Opponents' weapons go for the wheels of this combat robot, and the guard has to take those blows and keep the tyres free to turn. With x forward from the axle, y from the centre line and z from the floor, each wheel is 68 mm in diameter, centred at x 0, z 34, and fills y 86 to 107 on its side. The guard fixes to a rear wall whose outer face is at x −43.5, with M4 screws at y 28, z 50 and y −28, z 22, and to side rails with outer faces at y ±72.5, with an M5 screw in each at x 58, z 36. The robot may be 325 mm wide, and it also drives upside down, so the guard must stay below z 65. Its mass budget is 70 g; two a year are made.

A guard that gives and springs back protects better here than a stiff one that dents into the tyre. Polypropylene does that, and it is light. The strip is 45 mm high, 2.5 mm thick and about 584 mm long, so it weighs 59 g. In aluminium it would weigh 177 g, far over budget.

It is cut flat with its holes, then bent warm over a form from the ends inward, which needs no mould for two pieces a year. From the rear wall it swings out round each wheel in wide bends of 60, 59 and 38 mm radius. It returns ahead of the tyre and turns through a tight 8 mm heel to lie flat on the rail.

The loop stands 36 mm outside the wheel, where side hits land, about 11 mm behind the tyre and nearly 5 mm ahead of it. It spans z 14 to 59, clear of the floor either way up.

CAD program (FreeCAD, mm):

```python
"""Guard. x and y are the robot's; z = 0 is the guard's lower edge, 14 mm above the floor."""

from math import cos, radians, sin
import FreeCAD as App
import Part
from FreeCAD import Vector

RIGHT, LEFT = -1, 1
HANDS = (RIGHT, LEFT)
STOCK = 9.5
REAR = -43.5
INNER = 63
OUTER = INNER + STOCK
MID_Z = 36
GUARD_T, GUARD_Z, GUARD_H, GUARD_END_X = 2.5, 14, 45, 73
GUARD_LOOP = ((35, 8, 60), (35, -72, 59), (3, -109, 38))
GUARD_HEEL_R = 8
GUARD_SCREW_X = 58
GUARD_REAR_SCREWS = ((28, 50), (-28, 22))  # y, z
CLEAR = {2: 2.2, 2.5: 2.9, 3: 3.4, 4: 4.5, 5: 5.5, 6: 6.4}


def polar(r, angle):
    return r * cos(radians(angle)), r * sin(radians(angle))


def bore(d, depth, origin, normal):
    """A hole's cylinder, from origin down against the face's normal."""
    return Part.makeCylinder(d / 2, depth, origin, normal * -1)


def guard_walk(rows, out=0):
    """Points along the guard's middle line, or out from it: start, middle and end of each bend, and the heading after the last."""
    at, heading, points = Vector(REAR - GUARD_T / 2 - out, 0, 0), 90, []
    for flat, turn, radius in rows:
        r = radius - out if turn > 0 else radius + out
        start = at + Vector(*polar(flat, heading))
        middle = start + Vector(*polar(2 * r * sin(radians(abs(turn) / 4)), heading + turn / 4))
        at = start + Vector(*polar(2 * r * sin(radians(abs(turn) / 2)), heading + turn / 2))
        heading += turn
        points.append((start, middle, at))
    return points, heading


def guard_rows():
    """The loop, then the flat and the heel that bring the strip onto the rail."""
    heading = guard_walk(GUARD_LOOP)[1]
    short = guard_walk([*GUARD_LOOP, (0, -heading, GUARD_HEEL_R)])[0][-1][-1].y - OUTER - GUARD_T / 2
    return [*GUARD_LOOP, (short / -sin(radians(heading)), -heading, GUARD_HEEL_R)]


def guard_side(rows, out):
    """Edges of one side of the strip, from the middle of the rear to the end on the rail."""
    at, edges = Vector(REAR - GUARD_T / 2 - out, 0, 0), []
    for start, middle, end in guard_walk(rows, out)[0]:
        edges.append(Part.LineSegment(at, start).toShape())
        edges.append(Part.Arc(start, middle, end).toShape())
        at = end
    edges.append(Part.LineSegment(at, Vector(GUARD_END_X, at.y, 0)).toShape())
    return edges


rows = guard_rows()
edges = guard_side(rows, GUARD_T / 2)
edges.append(Part.LineSegment(Vector(GUARD_END_X, OUTER + GUARD_T, 0), Vector(GUARD_END_X, OUTER, 0)).toShape())
edges.extend(reversed(guard_side(rows, -GUARD_T / 2)))
edges.append(Part.LineSegment(Vector(REAR, 0, 0), Vector(REAR - GUARD_T, 0, 0)).toShape())
profile = Part.Face(Part.Wire(edges))

half = profile.extrude(Vector(0, 0, GUARD_H))
part = half.fuse(half.mirror(Vector(0, 0, 0), Vector(0, 1, 0))).removeSplitter()

for hand in HANDS:
    origin = Vector(GUARD_SCREW_X, hand * (OUTER + GUARD_T), MID_Z - GUARD_Z)
    part = part.cut(bore(CLEAR[5], GUARD_T, origin, Vector(0, hand, 0)))
for y, z in GUARD_REAR_SCREWS:
    part = part.cut(bore(CLEAR[4], GUARD_T, Vector(REAR - GUARD_T, y, z - GUARD_Z), Vector(-1, 0, 0)))

result = part
Part.show(result)
```
